Inside a robot's locked box a plastic liner holds up to 10 kg of goods. It can't rest directly on the box's metal floor, because screw heads stand up there and the liner's own plugs stick out below it. Design what goes between them.

Datum: the robot's upright axis, x right, y forward.

- Box floor: flat; four M6 button heads, 10.5 mm across and 3.3 mm high, on a 148 mm square about the datum. A driver must reach them from above through 14 mm holes in the liner. Rubber plugs, hollow from below with a bore of 11.5 mm, close these holes; their lips, 18 mm across, stand 1.5 mm below the liner.
- Liner: 334 x 214 mm outside, centred at y −7, bottom edge radius 15 mm.
- Four M4 screws hold the liner to the floor at x ±130, y 63 and −77.
- The liner may be raised by 5 mm at most.
- Two drain hoses pass at (±150, −127), 11 mm across.
- Number needed: 40 a year.

A flat pad 4 mm thick lifts the liner 0.7 mm clear of the screw heads and stays within the 5 mm allowed. The plugs' lips hang 0.8 mm lower than the tops of the heads, but each head stands inside its plug's bore, with 0.5 mm all round. Spread over the liner's flat bottom, about 300 x 180 mm, 100 N of goods presses with under 2 kPa, so any stiff plastic sheet will do. ABS is routed to shape in one set-up; a laser would melt its edges and give off poisonous fumes.

Four 20 mm holes surround the M6 heads, leave room for the driver and clear the lips of the liner's plugs by 1 mm all round. These holes also set the pad's depth. The liner's flat bottom ends at y 85, and the front holes reach y 84, so a pad cut to the flat would leave 1 mm of material there. I let it run on under the liner's rounded edge, 210 mm deep in all, which leaves 14 mm. Across the width nothing comes near the edge, and 304 mm matches the flat.

The M4 screws pass through 4.5 mm holes and keep the pad in place. At the rear it ends at y −112, clear of the hoses.

The model, in FreeCAD:

```python
"""Liner pad. z = 0 is the ground under the robot; the pad lies on the box floor, at z = 527."""

import FreeCAD as App
import Part
from FreeCAD import Vector

WALL = 3  # of the liner
BOX_Z0 = 524
MOUTH_W = 344
MOUTH_L = 224
MOUTH_Y = -7
SHEET_T = 3
COLUMN_HEAD_PITCH = 148
BOX_FLOOR_TOP = BOX_Z0 + SHEET_T
LEDGE = 8
LINER_PAD_T = 4
LINER_COVE = 15
ACCESS_HOLE = 14
LINER_W = MOUTH_W - 2 * LEDGE + 2 * WALL
LINER_L = MOUTH_L - 2 * LEDGE + 2 * WALL
LINER_Z0 = BOX_FLOOR_TOP + LINER_PAD_T
CLEAR = {3: 3.4, 4: 4.5, 5: 5.5, 6: 6.6, 8: 9}
SIDES = (1, -1)  # right, left; or front, rear


def grid(place, x, y):
    return [place + Vector(i * x / 2, j * y / 2, 0) for i in SIDES for j in SIDES]


COLUMN_HEAD_SCREWS = grid(Vector(0, 0, BOX_FLOOR_TOP), COLUMN_HEAD_PITCH, COLUMN_HEAD_PITCH)
LINER_SCREWS = grid(Vector(0, MOUTH_Y, LINER_Z0 + WALL), 260, 140)
ACCESS_HOLES = [p + Vector(0, 0, LINER_PAD_T + WALL) for p in COLUMN_HEAD_SCREWS]


def block(w, l, z0, z1, radius, centre):
    x, y = centre
    box = Part.makeBox(w, l, z1 - z0, Vector(x - w / 2, y - l / 2, z0))
    upright = [e for e in box.Edges if e.BoundBox.XLength < 0.01 and e.BoundBox.YLength < 0.01]
    return box.makeFillet(radius, upright)


def drill(shape, d, places, depth=30):
    """Holes that run in from the given places."""
    return shape.cut([Part.makeCylinder(d / 2, depth + 1, p - Vector(0, 0, depth)) for p in places])


def make_liner_pad():
    pad = block(LINER_W - 2 * LINER_COVE, LINER_L - 4, BOX_FLOOR_TOP, LINER_Z0, 10, (0, MOUTH_Y))
    pad = drill(pad, CLEAR[4], LINER_SCREWS)
    pad = drill(pad, ACCESS_HOLE + 6, ACCESS_HOLES)
    return pad


result = make_liner_pad()
Part.show(result)
```
